Design the distance piece that holds a pulley block's plates apart. There are five in a block, three on the upper tie bolt and two on the lower, so 50,000 a year.

The plates must stand 18 mm apart, face to face. A sheave with a hub 17.2 mm wide turns between them and needs 0.5 to 1.2 mm of end play, however hard the bolt is tightened. The bolt is M6, class 8.8, and clamps with up to 9 kN.

Taking the bolt's centre as datum: at the upper bolt, the nut of the swivel hook swings up to 17.3 mm from an axis 23 mm above when the hook is slack and slides down by its end play, and up to 16 mm under load. At the lower bolt, the sheave's rim passes 12 mm away. Rope can rub on the piece, and it lives outdoors.

The hook's nut settles the diameter: 23 − 17.3 leaves a radius of 5.7 mm. Stock tube of 7/16 inch, 11.1 mm in diameter, fits under that by only 0.14 mm when it sits central, and the sheave's rim is then well clear too. The loose bore lets the tube sit 0.25 mm higher on the bolt, so the nut of a slack hook can touch it, and is then pushed back up within the hook's end play. Under load 23 − 16 leaves 7 mm, and the nut clears the tube by about 1 mm.

A 2.3 mm wall leaves a 6.5 mm bore, an easy fit on the M6 bolt. The ring's area is 64 mm², so the full clamp force gives 9,000 / 64 = 141 MPa. Mild steel S235 takes that without shortening.

Length is the dimension that matters. At 18 mm it gives the sheave 0.8 mm of end play, in the middle of the band. The tube is cut against a stop so that lengths match across a block; unequal ones would tilt the plates. Tumbling removes the burrs, which would otherwise hold the plates off and catch the rope, and paint protects it outdoors.

CAD program (CadQuery, mm):

```python
"""Spacer."""

import cadquery as cq

IN = 25.4
BAY = 18
SPACER_D, SPACER_WALL = 7 / 16 * IN, 2.3  # stock tube
length = BAY

result = (
    cq.Workplane("XY")
    .circle(SPACER_D / 2)
    .circle(SPACER_D / 2 - SPACER_WALL)
    .extrude(length / 2, both=True)
)
```
